Axes: x forward, y up, from the point where the load's ring lies; the hook's middle plane is z = 0.
- Hangs a cargo hook's two side cheeks from a plate whose underside is at y = 56. The plate has 6.6 mm holes at x = ±42.
- M5 bolts cross the cheeks at x = ±34, y = 45.5.
- Jaw and pawl, 8 mm thick, swing between the cheeks and need 1 mm at each side.
- The jaw pivots at (16, -5), with its top at y = 0 when shut. It must stop 1.3 degrees above that.
- A 4 mm sensor, 14 mm long, looks down at the jaw from y = 1 and must not be struck. Its lead leaves sideways, through 5.5 mm holes in the cheeks at (-14.75, 21).
- The pawl's hub fills x = -37 to -21 up to y = 32; the ring needs x = -8 to 8.
- A 7 mm spring at x = -60 pushes down from y = 45.
- Load 490 N; 60 a year.

One flat piece can be hanger, spacer and stop. I cut it by laser from 10 mm 6061-T6, which gives the jaw and pawl their 1 mm at each side. The bar is 21 mm deep, from y = 35 to 56, and clears the pawl's hub by 3 mm.

A finger 9.5 mm wide reaches down between hub and ring, with 1.5 and 2 mm to spare. It ends at y = 0.8. At its far edge, 35.5 mm from the jaw's pivot, 0.8 mm is the 1.3 degrees asked for. The sensor's face sits 0.2 mm higher, so the jaw strikes the finger and not the sensor. The sensor is glued into a 4.1 mm bore, which alone would let it slip down to the jaw, and a 5 mm cross hole lets its lead out.

The top edge is tapped M6 at x = ±42, 15.5 mm deep. The spring sits in a 7.5 mm pocket, 10 mm deep, which keeps it upright.

The part in build123d (millimetres):

```python
"""Hook block. x and y are the brief's; z = 0 is one face, so the hook's middle plane lies at z = 5."""

from typing import NamedTuple
from build123d import *

SENSOR_D = 4
PLATE_T = 8
PLATE_TOP = 400
HOOK_Z = 336
SPRING_X = -60
SPRING_SPAN = (18, 45)
SPRING_D = 7
CHEEK_BOLT_X = 34
HOOK_GAP = 10
HOOK_BLOCK, HOOK_BLOCK_TAIL, HOOK_SCREW_X = (100, 21), -68, 42
FINGER_X = (-19.5, -10)
FINGER_LOW = 0.8
FINGER_LEAD = 21
CHEEK_BOLT_Z = PLATE_TOP - PLATE_T - HOOK_BLOCK[1] / 2
SIDES = (-1, 1)
PITCH = {3: 0.5, 4: 0.7, 5: 0.8, 6: 1, 8: 1.25, 10: 1.5}
CLEAR = {3: 3.4, 4: 4.5, 5: 5.5, 6: 6.6, 8: 9}
UP = (Align.CENTER, Align.CENTER, Align.MIN)
Y = Vector(0, 1, 0)
Z = Vector(0, 0, 1)


class Drilled(NamedTuple):
    """A hole from its mouth. kind: drill, flat (bottom), ream, tap, or blind (tapped, and drilled two pitches deeper)."""
    at: tuple
    along: Vector
    d: float
    depth: float
    kind: str = "drill"
    lead: float = 0  # chamfer at the mouth


def drill(holes):
    for h in holes:
        with Locations(Plane(h.at, z_dir=h.along)):
            Cylinder(h.d / 2, h.depth, align=UP, mode=Mode.SUBTRACT)
            if h.kind == "blind":
                Cylinder((h.d - PITCH[h.d]) / 2, h.depth + 2 * PITCH[h.d], align=UP, mode=Mode.SUBTRACT)
            if h.lead:
                Cone(h.d / 2 + h.lead, h.d / 2, h.lead, align=UP, mode=Mode.SUBTRACT)


HOOK_TOP = PLATE_TOP - PLATE_T - HOOK_Z
BLOCK_LOW, FINGER_MID, CHEEK_BOLTS = HOOK_TOP - HOOK_BLOCK[1], sum(FINGER_X) / 2, [(s * CHEEK_BOLT_X, CHEEK_BOLT_Z - HOOK_Z) for s in SIDES]
HOOK_BLOCK_HOLES = [*(Drilled((s * HOOK_SCREW_X, HOOK_TOP, HOOK_GAP / 2), -Y, 6, 15.5, "blind") for s in SIDES), *(Drilled((*p, HOOK_GAP), -Z, CLEAR[5], HOOK_GAP) for p in CHEEK_BOLTS),
                    Drilled((SPRING_X, BLOCK_LOW, HOOK_GAP / 2), Y, SPRING_D + 0.5, SPRING_SPAN[1] - BLOCK_LOW),
                    Drilled((FINGER_MID, FINGER_LOW, HOOK_GAP / 2), Y, SENSOR_D + 0.1, FINGER_LEAD + 3), Drilled((FINGER_MID, FINGER_LEAD, HOOK_GAP), -Z, 5, HOOK_GAP)]

left, right = FINGER_X
with BuildPart() as block:
    with BuildSketch() as outline:
        Polygon((HOOK_BLOCK_TAIL, BLOCK_LOW), (left, BLOCK_LOW), (left, FINGER_LOW), (right, FINGER_LOW), (right, BLOCK_LOW), (HOOK_BLOCK[0] / 2, BLOCK_LOW),
                (HOOK_BLOCK[0] / 2, HOOK_TOP), (HOOK_BLOCK_TAIL, HOOK_TOP), align=None)
        fillet(outline.vertices().filter_by(lambda v: v.Y > BLOCK_LOW - 1), 2)
    extrude(amount=HOOK_GAP)
    drill(HOOK_BLOCK_HOLES)

result = block.part
```
